Staff pull a 3 kg fold plate out of a paper folder to clear jams, and push it back in blind, under the feed table; a runner on the inside of each 3 mm side frame, 3,000 a year in all, has to carry it to its locating pins. The plate's side skirts are painted steel 1.5 mm thick, with their outer faces 6 mm from the frames. Once the plate is seated on its pins, the skirts' lower edges must hang free of the runner, and along the plate the room between the collars of the two pins on each frame is 180 mm.

A painted steel edge has to slide here without grease and without losing its paint, so I choose acetal. The shape can be a plain bar, which needs no mould: it is sawn from strip and drilled in a jig.

The bar stands 12 mm out from the frame. The skirt runs 6 to 7.5 mm out, so it has 4.5 mm of runner to spare on the inside as the plate wanders sideways. The height of 10 mm leaves enough material round the screws.

At 155 mm long it fits between the pins' collars with room at both ends, and carries the plate's inner end until the inner pins take it. It doesn't keep the plate from tipping outward: the plate is about 350 mm long, and when it is more than some 50 mm out its weight lies beyond the outer pins, so a hand must hold up its outer end.

Two 2.3 mm pilot holes, 120 mm apart, take tapping screws from outside the frame. They go right through, so one bar serves either side. Mounted with its top 1.5 mm below the seated skirts, the runner carries the plate only on its way in and out.

The part in CadQuery (millimetres):

```python
"""Plate runner. The lower plate slides on two of these to its inner pins."""

import cadquery as cq

RUNNER = (12, 10, 155)
RUNNER_SCREWS = (-60, 60)

wide, high, length = RUNNER

result = (
    cq.Workplane("XY")
    .box(wide, high, length, centered=(False, True, True))
    .copyWorkplane(cq.Workplane("YZ"))
    .pushPoints([(0, z) for z in RUNNER_SCREWS])
    .circle(2.3 / 2)
    .cutThruAll()
)
```
